A toy songbird, about 60 mm long, needs the fixed upper half of its bill, in red. The head comes in two halves that close on the bird's middle plane.

Use the post in the head as datum. It runs across the bird and measures 1.2 mm at the middle plane, thickening by 0.6° a side toward its root. Shoulders on both halves leave 4.0 mm between them there. The flat face of the head is 4.5 mm ahead. It has a slot on the middle plane, 1.8 mm wide, that reaches 0.8 mm above the post's centre. The moving lower bill is 5.8 mm wide at the face and meets this piece on a line that starts 1.5 mm below the post and rises forward by 6°.

The piece must sit still, and must not come out in a fall of 850 mm or when a finger pokes at it. Each toy has two birds, so plan for 400,000 a year.

Cement in so small a head could reach moving parts, so the piece is held by its shape. A hub 3.6 mm long with a 1.2 mm bore pushes onto the post until the taper grips, and the closed head halves trap it.

A tang 1.6 mm thick runs from the hub out through the 1.8 mm slot. Outside, the bill widens to 5.8 mm, far more than the slot, so it can't be pushed in, and its flat back rests on the face. It is 6.6 mm long, tapers to a small blunt tip and matches the lower bill's width along the 6° line.

I mould it in red ABS, so it needs no paint. The mould parts on the bird's middle plane, which lets bill, tang and hub all draw sideways. The gate sits on the tang, out of sight once the bird is closed.

CAD program (build123d, mm):

```python
"""Upper beak. x ahead, y left of the bird's middle plane, z up from the sole of its foot; the post, the brief's datum, is at x = 13.3, z = 38.3."""

import math
from bisect import bisect
from itertools import accumulate
from build123d import *

DRAFT = 1.0
LEAD = 0.35  # lead-in of pegs, posts and their holes
FACE_X = 17.8
BILL_Z, BILL_L, BILL_RISE, BILL_HALF, BILL_HIGH = 36.8, 6.6, 6, 2.9, (2.9, 2.4)
BEAK_PEG = (13.3, 38.3)
BEAK_T = 1.4
BEAK_POST_R, BEAK_HUB = 0.6, 1.8


def outline(points, plane=Plane.XY):
    return plane * Face(Wire.make_polygon(points))


def section(x, y0, y1, z0, z1, n, mid, slope, side):
    """The outline across X at x: y0 to y1 wide at height mid, z0 to z1 high."""
    y, half, edges = (y0 + y1) / 2, (y1 - y0) / 2, []
    for high in [z1 - mid] if side else [z1 - mid, z0 - mid]:
        lean = min(slope * abs(high), 0.6 * half)
        turns = [k * math.pi / 400 for k in range(401)]
        rise = [abs(math.sin(t)) ** (2 / n) if 0 < k < 400 else 0 for k, t in enumerate(turns)]
        fine = [Vector(x, y + (half - lean * r) * math.copysign(abs(math.cos(t)) ** (2 / n), math.cos(t)), mid + high * r) for t, r in zip(turns, rise)]
        run = [0, *accumulate((b - a).length for a, b in zip(fine, fine[1:]))]
        spots = [(bisect(run, s := run[-1] * k / 12) - 1, s) for k in range(1, 12)]
        points = [fine[0], *(fine[i] + (fine[i + 1] - fine[i]) * ((s - run[i]) / (run[i + 1] - run[i])) for i, s in spots), fine[-1]]
        ways = [Vector(0, -lean, way * high).normalized() * (run[-1] / 12) for way in (1, -1)]
        edges.append(Edge.make_spline(points, ways, parameters=list(range(13)), scale=False))
    return Wire([edges[0], Edge.make_line((x, y0, mid), (x, y1, mid))] if side else edges)


def domed(row, depth):
    """Rows that close an end over depth."""
    x, y0, y1, z0, z1, n, mid = row
    y = (y0 + y1) / 2
    return [(x + depth * (1 - math.sqrt(1 - f * f)), y + (y0 - y) * f, y + (y1 - y) * f, mid + (z0 - mid) * f, mid + (z1 - mid) * f, n, mid)
            for f in (0.12, 0.2, 0.3, 0.4, 0.5, 0.6, 0.7, 0.8, 0.87, 0.93)]


def even(rows, count=32):
    """Rows at even steps, on curves that pass through the given ones and never overshoot them."""
    steps = [math.hypot(b[0] - a[0], max(abs(v - u) for u, v in zip(a[1:5], b[1:5]))) for a, b in zip(rows, rows[1:])]
    rates = [[(v - u) / h for u, v in zip(a, b)] for a, b, h in zip(rows, rows[1:], steps)]
    slopes = [rates[0], *([2 * p * q / (p + q) if p * q > 0 else 0 for p, q in zip(a, b)] for a, b in zip(rates, rates[1:])), rates[-1]]
    out = []
    for i in range(count):
        s, k = i * sum(steps) / (count - 1), 0
        while k < len(steps) - 1 and s > steps[k]:
            s, k = s - steps[k], k + 1
        t, h = s / steps[k], steps[k]
        out.append([(1 + 2 * t) * (1 - t) ** 2 * a + t * (1 - t) ** 2 * h * p + t * t * (3 - 2 * t) * b + t * t * (t - 1) * h * q
                    for a, b, p, q in zip(rows[k], rows[k + 1], slopes[k], slopes[k + 1])])
    return out


def body(rows, wall=0.0, start=None, end=None, side=1, draft=1.5, at=Plane.XY):
    """A smooth solid along X through rows (x, y0, y1, z0, z1, n, mid); with side, only what lies above mid; with wall, the room inside."""
    if wall:
        slope = lambda k, i: (rows[min(k + 1, len(rows) - 1)][i] - rows[max(k - 1, 0)][i]) / (rows[min(k + 1, len(rows) - 1)][0] - rows[max(k - 1, 0)][0])
        rows = [(r[0], *(r[i] + wall * math.hypot(1, slope(k, i)) * (1 if i % 2 else -1) for i in range(1, 5)), *r[5:]) for k, r in enumerate(rows)]
    for way, how in ((1, start), (-1, end)):
        first, rest = (rows[0], rows[1:]) if way > 0 else (rows[-1], rows[-2::-1])
        first = (first[0] + way * wall, *first[1:])
        rows = ((domed(first, way * (how[0] - wall)) if how else [first]) + rest)[::way]
    rows = [(*r[:6], r[6] - 0.2 * bool(wall)) for r in even(rows)]
    near = [(rows[max(k - 1, 0)], rows[min(k + 1, len(rows) - 1)]) for k in range(len(rows))]
    steep = [min(math.hypot(1, max(abs(b[1] - a[1]), abs(b[2] - a[2])) / (b[0] - a[0])), 4) for a, b in near]
    return Solid.make_loft([at * section(*r, math.tan(math.radians(draft)) * s, side) for r, s in zip(rows, steep)])


SIDE = Plane.XZ  # a bird's middle plane; its normal points to the bird's right


def across(at, r, y_tip, y_root, draft=DRAFT):
    """A drafted boss, pin or hole across the bird, r at its tip; y counts to the right."""
    root = r + abs(y_root - y_tip) * math.tan(math.radians(draft))
    return Solid.make_cone(r, root, abs(y_root - y_tip), Plane((at[0], -y_tip, at[1]), x_dir=(0, 0, 1), z_dir=(0, y_tip - y_root, 0)))


def turn_across(at, profile):
    """Revolves a profile of (radius, y) about the line across the bird through at."""
    return Pos(at[0], 0, at[1]) * Solid.revolve(outline([(r, -y) for r, y in profile]), 360, Axis.Y)


def seat(at, r, y_mouth, y_floor):
    """A blind hole across the bird, with a lead-in."""
    way = math.copysign(1, y_floor - y_mouth)
    return turn_across(at, [(0, y_mouth), (r + 0.7 * LEAD, y_mouth), (r, y_mouth + way * LEAD), (r, y_floor), (0, y_floor)])


def hub(at, r, half, wall=0.9):
    """Adds a hub across the bird, with a bore of radius r that has a lead-in at each end."""
    for way in (-1, 1):
        add(across(at, r + wall, way * half, 0))
    add([seat(at, r, way * half, 0) for way in (-1, 1)], mode=Mode.SUBTRACT)


def bill(way):
    """The upper (1) or lower (-1) half of the bill."""
    high, length = BILL_HIGH[way < 0], BILL_L - 0.5 * (way < 0)
    rows = [(length * t, -BILL_HALF * f, BILL_HALF * f, 0, high * f, 2, 0) for t, f in ((0, 1), (0.3, 0.88), (0.6, 0.64), (0.85, 0.35), (1, 0.12))]
    seam = Plane(Pos(FACE_X, 0, BILL_Z) * Rot(0, -BILL_RISE, 0) * Pos(0, 0, way * 0.1) * Rot(90 - 90 * way, 0, 0))
    back = Plane((FACE_X + 0.02, 0, BILL_Z), z_dir=(1, 0, 0)) if way > 0 else Plane((FACE_X + 0.15, 0, BILL_Z), z_dir=(1, 0, 0.15))
    return body([(-1, *rows[0][1:]), *rows], draft=6, at=seam).split(back)


with BuildPart() as beak:
    add(bill(1))
    with BuildSketch(SIDE):  # tang, from the hub out through the slot in the head
        Polygon((BEAK_PEG[0], BILL_Z + 0.5), (FACE_X + 0.8, BILL_Z + 0.5), (FACE_X + 0.8, BILL_Z + 2.2), (BEAK_PEG[0], BILL_Z + 2.2), align=None)
    extrude(amount=BEAK_T / 2 + 0.1, both=True)
    hub(BEAK_PEG, BEAK_POST_R, BEAK_HUB)

result = beak.part
```
